Three lamps on a circuit board must show at the front of a power module, one above the other. Datum: the lamp column's middle line (x), front face (y), top of the board (h); mm.

- LEDs at x 0, y 20, 24.5 and 29. Keep 1.3 above the board free for them.
- Front windows at h 6.5, 13.8 and 21.1; the nearest LED serves the lowest. Each is a round-ended hole, 3.34 x 1.74, through a 2.2 thick plastic face, and should look filled.
- Side room behind y 4: 1.95 to the left, 1.9 to the right.
- Between the face's back, y 2.2, and a bracket at y 4.0 there is room to x 4.8. The bracket covers x 1.9 and beyond.
- Must stay in place when a finger presses on a window.
- Flame-retardant; near electronics at up to 60 °C.
- 100,000 sets a year.

Three separate guides would mean three small parts to place, so one moulding in clear PC V0 carries all three branches. Each is 3.4 x 1.8 mm, the same as its tip, and turns down through a smooth bend. Inside radii of 3, 8 and 13 mm nest the branches without touching. They end 1.3 mm above the board.

The tips are 0.06 mm larger than their holes and press in, which also fills the windows. A bar, 1.7 mm thick, joins the branches just behind the face. It reaches 4.5 mm to the right, so the bracket backs it and a finger cannot push the tips in.

The mould's polished halves part through the branches, and the gate sits on the bar's end, away from the visible tips. Some light can cross through the bar; that is to be tested.

The model, in OpenSCAD:

```openscad
// Light pipe. About the lamps' column; three branches turn down onto the board's LEDs.
//
// z = 0 lies 8.8 below the top of the board, so z = h + 8.8.

$fn = 192;
eps = 0.01;

FACE = 2.2;
DRAFT = 0.5;
PLAY = 0.1;
MID_Z = 22.6;  // the middle lamp
LAMP_PITCH = 7.3;
LAMP_W = 3.4;
LAMP_H = 1.8;
LAMPS_Z = [for (k = [-1, 0, 1]) MID_Z + k * LAMP_PITCH];
CASE_H = 40.8;
BOTTOM = MID_Z - CASE_H / 2;
GRILLE_T = 0.7;
POST_H = 2.5;
BRACKET_Y = FACE - GRILLE_T + POST_H;
PIPE_BAR = BRACKET_Y - FACE - PLAY;
PIPE_REACH = 4.5;
LED_ROOM = 1.3;
LEDS_Y = [20, 24.5, 29];
BOARD_T = 1.6;
STUD_H = 5;
BOARD_Z = BOTTOM + STUD_H;
DECK = BOARD_Z + BOARD_T;

// Points of an arc about centre, from angle a0 to a1.
function arc(centre, radius, a0, a1, steps = $fn / 4) =
    [for (i = [0:steps])
        let (a = a0 + (a1 - a0) * i / steps)
        centre + radius * [cos(a), sin(a)]];

// Branch from the face at height z, bent down onto the LED at y.
module branch(y, z, radius) {
    half = LAMP_H / 2;
    end = DECK + LED_ROOM;
    bend = [y - half - radius, z - half - radius];
    rotate([90, 0, 90])
        linear_extrude(LAMP_W, center = true)
            polygon(concat(
                [[FACE, z + half]],
                arc(bend, radius + LAMP_H, 90, 0),
                [[y + half, end], [y - half, end]],
                arc(bend, radius, 0, 90),
                [[FACE, z - half]]
            ));
}

// Bar across the three branches, from the middle plane along x.
module bar(length, taper = 0) {
    size = [PIPE_BAR, 2 * LAMP_PITCH + LAMP_H + 1];
    inset = 2 * length * tan(taper);
    translate([0, FACE + PIPE_BAR / 2, MID_Z])
        rotate([90, 0, 90])
            linear_extrude(length, scale = [1 - inset / size.x, 1 - inset / size.y])
                square(size, center = true);
}

// Slot-shaped lamp window, from the face out to y = 0.
module lamp(z) {
    translate([0, FACE + eps, z])
        rotate([90, 0, 0])
            linear_extrude(FACE + eps)
                hull()
                    for (side = [-1, 1])
                        translate([side * (LAMP_W - LAMP_H) / 2, 0])
                            circle(d = LAMP_H);
}

union() {
    bar(PIPE_REACH, DRAFT);
    mirror([1, 0, 0]) bar(LAMP_W / 2);

    for (k = [0:2]) {
        branch(LEDS_Y[k], LAMPS_Z[k], 3 + 5 * k);
        lamp(LAMPS_Z[k]);
    }
}
```
